- Turning frame of a palletizing robot, 1,000 a year; dusty hall, hoisted by crane.
- x forward, y sideways from the waist axis; z from the base's underside.
- Waist reducer: face z 350, spigot 414, sixteen M12 on 438; seal 110 × 130 × 8 on its centre tube, from z 382 up; cable sleeve 96 in the middle.
- Waist motor: 180 out at 118.5°, seat z 416, spigot 130, four M12 on 215.
- Shoulder axis: x 260, z 742.5. Two reducers enter from outside: body 274, flange 325 seated at y ±220, sixteen M12 on 300, 8.9 kN m each. Arms turn within y ±150.
- Rod pin 35: x 0, z 882.5, face y −205.
- Stop pin 36: x 305, z 208 to 425, held from z 365 up.
- Cable bracket: two M6 in the floor, z 410, at x 100 and 120, y −52.
- Buffers (x, z, facing): M12 studs at y 90, (195, 565, 330°) and (139, 597, 150°); 90 × 34 blocks, two M6 each, (74, 510, 111°) at y −85 and (77, 805, 263°) at y −132.

Two cheeks on a round floor carry everything. So many faces at different angles would mean long welds and distortion, so I sand-cast the frame in ductile iron, with the buffers' lugs cast on inside the cheeks.

Each cheek is 62 mm thick and starts at y 150, just clear of the arms. A boss of 176 mm radius grows out of it to y 250, so the reducer's body sits in a bore 70 mm long and its flange in a recess. Sixteen M12 on a 300 mm circle each hold 8,900 / 0.15 / 16 = 3.7 kN by friction.

The two bores must be in line. One bar bores both cheeks 2 mm under size, and each is then finished from a zero probed in that bore.

The floor is 28 mm thick above the waist reducer and closes its oil room. An oblong window of 170 × 60 low in each cheek lets the motor cables out, and 36 mm holes at the front take the crane's slings, with guards over the holes' square edges; no hook reaches round 62 mm of iron.

The model, in CadQuery:

```python
"""Frame."""

import math
import cadquery as cq


class Ring:
    def __init__(self, bore, d, width):
        self.bore, self.d, self.width = bore, d, width


class Motor:
    def __init__(self, square, pilot, circle):
        self.square, self.pilot, self.circle = square, pilot, circle


class Cut:
    def __init__(self, kind, name, at, out, d, depth, fine=0):
        self.kind, self.name, self.at, self.out = kind, name, at, out
        self.d, self.depth, self.fine = d, depth, fine


SHOULDER = (260, 742.5)
LINK_REAR = (-260, 140)
RANGE_3 = (-20, 120)
SPREAD = (25, 155)  # the angle between the arms
DRAFT, STOCK, LEAD_IN = 1.5, 3, 0.6
FIXTURE_D = 6.6  # holes by which a casting is screwed to the machine's table
PITCH = {3: 0.5, 4: 0.7, 5: 0.8, 6: 1, 8: 1.25, 10: 1.5, 12: 1.75, 14: 2, 16: 2, 24: 3}
CLEAR = {3: 3.4, 4: 4.5, 5: 5.5, 6: 6.6, 8: 9, 10: 11, 12: 13.5, 16: 17.5, 24: 28}
TAP_DRILL = {3: 2.5, 4: 3.3, 5: 4.2, 6: 5, 8: 6.8, 10: 8.5, 12: 10.2, 16: 14, 24: 21}
UP = (0, 0, 1)
DOWN = (0, 0, -1)
FORE = (1, 0, 0)
FAR = (0, 1, 0)
NEAR = (0, -1, 0)
SEAL_110 = Ring(110, 130, 8)
ZERO_SEAT = Ring(0, 8, 16)  # at an axis's zero a gauge with two pins enters the seats on both sides of the joint
WAIST_TOP = 350
WAIST_RING_R, WAIST_PILOT_D, WAIST_SCREWS = 219, 414, 16
SLEEVE = Ring(88, 96, 255)
SLEEVE_SCREW_R = 58
STOP_PIN_X, STOP_PIN_D, STOP_PIN_Z = 305, 36, (208, 425)
FRAME_R, GEAR_ROOM_TOP, FLOOR_Z, RIM_Z, NOSE_Z = 234, 382, 410, 448, 365
CHEEK_IN, CHEEK_OUT, CHEEK_BOSS, EAR_FACE = 150, 212, 250, 205
CHEEK_BOSS_R, CHEEK_BLEND = 176, 10
NOSE_TOP = RIM_Z - 6
WAIST_MODULE, WAIST_TEETH = 1.5, (32, 208)  # the waist reducer's input stage
MOTOR_1_ANGLE, MOTOR_1_SEAT = 118.5, 416
LIFT_EYE, CHEEK_WINDOW = (422, 855), (250, 490)
CASE_D = 274
CASE_FLANGE_D = 325
CASE_SEAT = 220
CASE_R = 150
CASE_SCREWS = 16
STOP_DAMPER, STOP_STUD_L, STOP_R, OVERRUN = Ring(12, 80, 40), 18, 186, 1
STOP_LUG, STOP_LUG_HALF = (145, 228), 32
FRAME_LUG_ANGLE = 240
FRAME_DAMPER_Y = 90
FRAME_LUG_END = 48
ARM_LUG_ANGLE = 315
CRANK_DAMPER = (90, 34)
CRANK_DAMPER_H = 40
CRANK_DAMPER_SCREWS = [(-25, 0), (25, 0)]
CRANK_TAB_RAY = ARM_LUG_ANGLE - SPREAD[1] - OVERRUN
HORN_SLANT = 45
BELLY_LAND, HORN_LAND, CRANK_LUG_T = (257, 110, 85), (189, 0, 132), (54, 34)  # the middles of the crank's two faces that meet the block buffers, and the thickness of the lugs behind those buffers
MAIN_MOTOR = Motor(176, 130, 215)
EYE_R = 48
PIN_TAIL = Ring(0, 35, 36)
BRACKET_PITCH = 20
BRACKET_REACH = 52
FRAME_PAD = (110, -BRACKET_REACH, FLOOR_Z, 90)


def polar(r, angle, centre=(0, 0)):
    return centre[0] + r * math.cos(math.radians(angle)), centre[1] + r * math.sin(math.radians(angle))


def circle_of(r, count, start=0, centre=(0, 0)):
    return [polar(r, start + 360 * k / count, centre) for k in range(count)]


def rounded(corners):
    """The discs that round an anticlockwise polygon of (x, y, radius); a hollow corner's radius comes out negative."""
    discs = []
    for before, (x, y, r), after in zip(corners[-1:] + corners, corners, corners[1:] + corners[:1]):
        a = cq.Vector(before[0] - x, before[1] - y, 0).normalized()
        b = cq.Vector(after[0] - x, after[1] - y, 0).normalized()
        cross = a.cross(b).z
        centre = cq.Vector(x, y, 0) + (a + b) * (r / abs(cross))
        discs.append((centre.x, centre.y, math.copysign(r, -cross)))
    return discs


def outline(discs, z, inset=0.0):
    """A line drawn taut at height z, anticlockwise, round discs (x, y, radius)."""
    discs = [(x, y, r - inset) for x, y, r in discs]
    spans = []
    for (ax, ay, ra), (bx, by, rb) in zip(discs, discs[1:] + discs[:1]):
        out = math.atan2(by - ay, bx - ax) - math.acos((ra - rb) / math.hypot(bx - ax, by - ay))
        spans.append((polar(ra, math.degrees(out), (ax, ay)), polar(rb, math.degrees(out), (bx, by))))
    line = cq.Workplane("XY", origin=(0, 0, z)).moveTo(*spans[0][0])
    for (_, b), (c, _) in zip(spans, spans[1:] + spans[:1]):
        line = line.lineTo(*b).tangentArcPoint(c, relative=False)
    return line.close()


def slab(discs, z0, z1, edges=(0, 0), parting=None):
    """A cast plate: drafted both ways from its parting, with a radius on its lower and upper edges."""
    parting = (z0 + z1) / 2 if parting is None else parting
    sections = [outline(discs, z, abs(z - parting) * math.tan(math.radians(DRAFT))).val() for z in sorted({z0, parting, z1})]
    plate = cq.Workplane(obj=cq.Solid.makeLoft(sections, True))
    for end, radius in zip(("<Z", ">Z"), edges):
        if radius:
            plate = plate.faces(end).edges().fillet(radius)
    return plate


def turned(profile):
    """A solid of revolution about Z, from (diameter, z) corners."""
    return cq.Workplane("XZ").polyline([(d / 2, z) for d, z in profile]).close().revolve(360, (0, 0), (0, 1))


def tube(d, z0, z1):
    return turned([(0, z0), (d, z0), (d, z1), (0, z1)])


def boss(at, r, z0, z1, parting=None, edge=5):
    """A round cast boss, drafted both ways from its parting."""
    parting = (z0 + z1) / 2 if parting is None else parting
    side = [(2 * (r - abs(z - parting) * math.tan(math.radians(DRAFT))), z) for z in sorted({z0, parting, z1})]
    return turned([(0, z0), *side, (0, z1)]).faces("|Z").edges().fillet(edge).translate((*at, 0))


def blend(r, z, size):
    """The hollow rounding at the foot of a boss that stands on z."""
    hollow = cq.Workplane("XZ").moveTo(r + size, z + size).circle(size).revolve(360, (0, 0), (0, 1))
    return tube(2 * (r + size) - 1, z - 2 * size, z + size - 1).cut(hollow)


def prism(corners, z0, z1):
    return outline(rounded(corners), z0).extrude(z1 - z0)


def oblong(x, y, r):
    """The corners of a rounded rectangle between pairs of coordinates."""
    return [(x[0], y[0], r), (x[1], y[0], r), (x[1], y[1], r), (x[0], y[1], r)]


def on_ray(angle, along, across, centre=(0, 0)):
    return polar(across, angle + 90, polar(along, angle, centre))


def stop_lug(angle, z0, z1, centre):
    return prism([(*on_ray(angle, u, v, centre), r) for u, v, r in oblong(STOP_LUG, (-STOP_LUG_HALF, STOP_LUG_HALF), 4)], z0, z1)


def bracket_screws(pad):
    x, y, z, heading = pad
    return [(*polar(side * BRACKET_PITCH / 2, heading + 90, (x, y)), z) for side in (-1, 1)]


def turn(axis, angle):
    return cq.Location((0, 0, 0), axis, angle)


def drilled_depth(cut):
    """How deep a drill's full diameter goes."""
    return cut.depth + (3 * PITCH[cut.d] if cut.kind == "tap" else 0.5 if cut.kind == "ream" else 0)


def drill_size(cut):
    if cut.kind == "tap":
        return round(cut.d - cut.fine + 0.01, 1) if cut.fine else TAP_DRILL[cut.d]
    return cut.d - (0.2 if cut.d < 13 else 0.5) if cut.kind == "ream" else cut.d


def cutters(cuts):
    """The metal that machined features take away."""
    shapes = []
    for cut in cuts:
        d, deep, drill = cut.d, drilled_depth(cut), drill_size(cut)
        mouth = [(d + 2 * LEAD_IN, 0), (d, -LEAD_IN)] if cut.kind in ("seat", "ream") else [(d, 0)]
        if cut.kind == "face":
            shape = tube(d, 0, cut.depth)
        elif cut.kind == "seat":
            shape = turned([(0, 0), *mouth, (d, -deep), (0, -deep)])
        else:
            step = [(d, -cut.depth), (drill, -cut.depth)] if drill < d else []
            shape = turned([(0, 0), *mouth, *step, (drill, -deep), (0, -deep - 0.3 * drill)])
        across = FORE if abs(cut.out[1]) > 0.5 else FAR
        plane = cq.Plane(cq.Vector(cut.at), cq.Vector(across), cq.Vector(cut.out))
        shapes.append(shape.val().moved(cq.Location(plane)))
    return shapes


def zero_seat(at, out):
    return Cut("ream", "zero seat", at, out, ZERO_SEAT.d, ZERO_SEAT.width)


def damper_stud(at, out):
    return Cut("tap", "damper stud", at, out, STOP_DAMPER.bore, STOP_STUD_L + 4)


EAR = (SHOULDER[0] + LINK_REAR[0], SHOULDER[1] + LINK_REAR[1])
EAR_HOLE, CHEEK_FOOT = (30, 790), 404
WAIST_RING_SCREWS = circle_of(WAIST_RING_R, WAIST_SCREWS, 180 / WAIST_SCREWS)
SLEEVE_SCREWS = circle_of(SLEEVE_SCREW_R, 3, 60)
MOTOR_1 = polar(WAIST_MODULE * sum(WAIST_TEETH) / 2, MOTOR_1_ANGLE)
MOTOR_1_SCREWS = circle_of(MAIN_MOTOR.circle / 2, 4, 45, MOTOR_1)
MOTOR_1_PAD = [(c - MAIN_MOTOR.square / 2 - 2, c + MAIN_MOTOR.square / 2 + 2) for c in MOTOR_1]
CASE_SCREW_PLACES = circle_of(CASE_R, CASE_SCREWS, 180 / CASE_SCREWS)
CAST_RECESS_D = CASE_FLANGE_D - 2 * STOCK
WAIST_SEAL_TOP, GEAR_WAY = GEAR_ROOM_TOP + SEAL_110.width, Ring(0, 56, 10)  # the floor round the gear's way keeps the ring screws out of the oil
WAIST_FILLER, FRAME_DRAINS = (-120, -100), [(300, -110), (300, 110)]


def on_cheek(point, y):
    return point[0], y, point[1]


FRAME_STUDS = [damper_stud(on_cheek(on_ray(FRAME_LUG_ANGLE, STOP_R, side * STOP_LUG_HALF, SHOULDER), FRAME_DAMPER_Y), on_cheek(on_ray(FRAME_LUG_ANGLE, 0, side), 0))
               for side in (-1, 1)]
CRANK_LANDS = (cq.Location(BELLY_LAND) * turn(FORE, 90),
               turn(UP, CRANK_TAB_RAY - HORN_SLANT) * cq.Location(HORN_LAND) * turn(FORE, -90))  # on the crank: Z into them
CRANK_DAMPER_SEATS = [cq.Plane(turn(FORE, 90) * cq.Location((*SHOULDER, 0)) * turn(UP, 180 - limit - side * OVERRUN) * land * cq.Location((0, 0, -CRANK_DAMPER_H)))
                      for limit, side, land in zip(RANGE_3, (-1, 1), CRANK_LANDS)]
FRAME_CUTS = [
    Cut("face", "reducer seat", (0, 0, WAIST_TOP), DOWN, 2 * FRAME_R + 6, STOCK + 1),
    Cut("seat", "reducer pilot", (0, 0, WAIST_TOP), DOWN, WAIST_PILOT_D, GEAR_ROOM_TOP - WAIST_TOP),
    Cut("seat", "stop pin seat", (STOP_PIN_X, 0, NOSE_Z), DOWN, STOP_PIN_D, STOP_PIN_Z[1] - NOSE_Z),
    Cut("seat", "motor pilot", (*MOTOR_1, MOTOR_1_SEAT), UP, MAIN_MOTOR.pilot, 6),
    Cut("seat", "seal seat", (0, 0, GEAR_ROOM_TOP), DOWN, SEAL_110.d, SEAL_110.width),
    Cut("seat", "sleeve bore", (0, 0, WAIST_SEAL_TOP), DOWN, SLEEVE.d, FLOOR_Z - WAIST_SEAL_TOP + 1),
    *[cut for side in (-1, 1) for cut in (
        Cut("face", "cheek boss", on_cheek(SHOULDER, side * CHEEK_BOSS), (0, side, 0), 2 * CHEEK_BOSS_R + 4, STOCK + 1),
        Cut("face", "flange seat", on_cheek(SHOULDER, side * CASE_SEAT), (0, side, 0), CAST_RECESS_D - 1, STOCK + 1),
        Cut("seat", "flange recess", on_cheek(SHOULDER, side * CHEEK_BOSS), (0, side, 0), CASE_FLANGE_D, CHEEK_BOSS - CASE_SEAT),
        Cut("seat", "reducer bore", on_cheek(SHOULDER, side * CASE_SEAT), (0, side, 0), CASE_D, CASE_SEAT - CHEEK_IN + 1))],
    Cut("face", "pin seat", on_cheek(EAR, -EAR_FACE), NEAR, 2 * EYE_R + 14, CHEEK_OUT - EAR_FACE + 1),
    Cut("seat", "pin bore", on_cheek(EAR, -EAR_FACE), NEAR, PIN_TAIL.d, EAR_FACE - CHEEK_IN + 2),
    Cut("hole", "lifting eyes", on_cheek(LIFT_EYE, -CHEEK_OUT - 2), NEAR, 36, 2 * CHEEK_OUT + 5),
    Cut("hole", "fixture hole", on_cheek(EAR_HOLE, -CHEEK_OUT), NEAR, FIXTURE_D, CHEEK_OUT - CHEEK_IN + 2),
    *[Cut("hole", "drain", (*p, FLOOR_Z), UP, FIXTURE_D, FLOOR_Z - NOSE_Z + 1) for p in FRAME_DRAINS],
    Cut("hole", "stop pin screw", (STOP_PIN_X, 0, NOSE_TOP), UP, CLEAR[12], 22),
    Cut("tap", "oil filler", (*WAIST_FILLER, FLOOR_Z), UP, 12, FLOOR_Z - GEAR_ROOM_TOP + 4, fine=1.5),
    *[Cut("tap", "reducer screw", (*p, WAIST_TOP), DOWN, 12, 24) for p in WAIST_RING_SCREWS],
    *[Cut("tap", "outer motor screw", (*p, MOTOR_1_SEAT), UP, 12, 49) for p in MOTOR_1_SCREWS[1:2]],
    *[Cut("tap", "motor screw", (*p, MOTOR_1_SEAT), UP, 12, 21) for p in MOTOR_1_SCREWS[:1] + MOTOR_1_SCREWS[2:]],
    *[Cut("tap", "sleeve screw", (*p, FLOOR_Z), UP, 6, 13) for p in SLEEVE_SCREWS],
    *[Cut("tap", "bracket screw", p, UP, 6, 12) for p in bracket_screws(FRAME_PAD)],
    *[Cut("tap", "case screw", (SHOULDER[0] + x, side * CASE_SEAT, SHOULDER[1] + z), (0, side, 0), 12, 25) for side in (-1, 1) for x, z in CASE_SCREW_PLACES],
    *[zero_seat((452, side * 172, SHOULDER[1]), FORE) for side in (-1, 1)], zero_seat((220, -188, NOSE_Z + 22), NEAR),
    *[Cut("tap", "damper screw", place.toWorldCoords(p).toTuple(), place.zDir.toTuple(), 6, 14) for place in CRANK_DAMPER_SEATS for p in CRANK_DAMPER_SCREWS],
    *FRAME_STUDS]


def crank_lug(place, thickness):
    """It reaches from the near cheek to the inner edge of a crank damper's seat."""
    length, width = (size / 2 for size in CRANK_DAMPER)
    section = cq.Plane(place.origin, place.zDir, cq.Vector(FAR))
    lug = prism(oblong((-thickness, 0), (-length, length), 3), -CHEEK_IN - 10 - place.origin.y, width)
    return lug.val().moved(cq.Location(section))


def cheeks():
    """Both cheeks with their bosses, drawn flat: Z is towards the near side."""
    front = [(366, CHEEK_FOOT, 24), (404, 550, 200), (448, 720, 200), (470, 888, 42)]
    near = rounded([(20, CHEEK_FOOT, 12), *front, (250, 934, 300), (-112, 942, 56), (0, 740, 150), (20, 620, 200)])
    far = rounded([(92, CHEEK_FOOT, 12), *front, (240, 946, 120), (62, 880, 60), (62, 770, 200), (92, 680, 200)])
    foot = blend(CHEEK_BOSS_R - 2, CHEEK_OUT - 0.5, CHEEK_BLEND)
    shoulder = (*SHOULDER, 0)
    body = (
        slab(near, CHEEK_IN, CHEEK_OUT, (6, 16), CHEEK_IN)
        .union(slab(far, -CHEEK_OUT, -CHEEK_IN, (16, 6), -CHEEK_IN))
        .union(boss(SHOULDER, CHEEK_BOSS_R, CHEEK_IN + 20, CHEEK_BOSS + STOCK, CHEEK_IN + 20, 8))
        .union(boss(SHOULDER, CHEEK_BOSS_R, -CHEEK_BOSS - STOCK, -CHEEK_IN - 20, -CHEEK_IN - 20, 8))
        .union(foot.translate(shoulder))
        .union(foot.rotate((0, 0, 0), (1, 0, 0), 180).translate(shoulder))
        .union(stop_lug(FRAME_LUG_ANGLE, -CHEEK_IN - 10, -FRAME_LUG_END, SHOULDER))
        .cut(tube(CASE_D - 2 * STOCK, -1.5 * CHEEK_BOSS, 1.5 * CHEEK_BOSS).translate(shoulder))
    )
    for side in (-1, 1):
        body = body.cut(tube(CAST_RECESS_D, *sorted((side * (CASE_SEAT + STOCK), side * 2 * CHEEK_BOSS))).translate(shoulder))
    return body.cut(cq.Workplane("XY").center(*CHEEK_WINDOW).slot2D(110 + 60, 60).extrude(CHEEK_BOSS, both=True))


def frame_casting():
    body = (
        turned([(0, WAIST_TOP - STOCK), (2 * FRAME_R, WAIST_TOP - STOCK), (2 * FRAME_R, 368), (2 * FRAME_R - 8, 374), (2 * FRAME_R - 8, 420),
                (2 * FRAME_R - 20, 426), (2 * FRAME_R - 22, RIM_Z), (0, RIM_Z)])
        .faces(">Z").edges().fillet(8)
        .union(slab(rounded(oblong((60, 352), (-188, 188), 30)), NOSE_Z, NOSE_TOP, (10, 8)))  # nose
        .union(slab(rounded(oblong(*[(low - 14, high + 14) for low, high in MOTOR_1_PAD], 30)), NOSE_Z + 6, FLOOR_Z, (10, 0)))  # lobe under the waist motor
        .cut(tube(2 * FRAME_R - 60, FLOOR_Z, RIM_Z + 5))
        .cut(prism(oblong((0, 328), (-CHEEK_IN - 5, CHEEK_IN + 5), 10), FLOOR_Z, RIM_Z + 5))
        .cut(prism(oblong((-300, 30), (45, 300), 20), FLOOR_Z, RIM_Z + 5))
        .union(prism(oblong(*MOTOR_1_PAD, 12), FLOOR_Z - 5, MOTOR_1_SEAT + STOCK))
        .union(prism(oblong((STOP_PIN_X - 34, STOP_PIN_X + 34), (-34, 34), 10), FLOOR_Z - 5, NOSE_TOP))  # boss of the stop pin's seat
    )
    for lug in zip(CRANK_DAMPER_SEATS, CRANK_LUG_T):
        body = body.union(cq.Workplane(obj=crank_lug(*lug)))
    return (
        body.union(cheeks().rotate((0, 0, 0), (1, 0, 0), 90))
        .cut(tube(WAIST_PILOT_D - 2 * STOCK, WAIST_TOP - 10, GEAR_ROOM_TOP))
        .cut(tube(SLEEVE.d - 2 * STOCK, WAIST_TOP, RIM_Z))
        .cut(tube(GEAR_WAY.d, GEAR_ROOM_TOP, RIM_Z).translate((*MOTOR_1, 0)))
        .cut(tube(MAIN_MOTOR.pilot - 2 * STOCK, GEAR_ROOM_TOP + GEAR_WAY.width, RIM_Z).translate((*MOTOR_1, 0)))
    )


motor_room = cq.Workplane("XY", origin=(*MOTOR_1, MOTOR_1_SEAT)).box(
    MAIN_MOTOR.square + 6, MAIN_MOTOR.square + 6, RIM_Z - MOTOR_1_SEAT, centered=(True, True, False))
frame = frame_casting().cut(motor_room)

result = cq.Workplane(obj=frame.val().cut(*cutters(FRAME_CUTS)).clean())
```
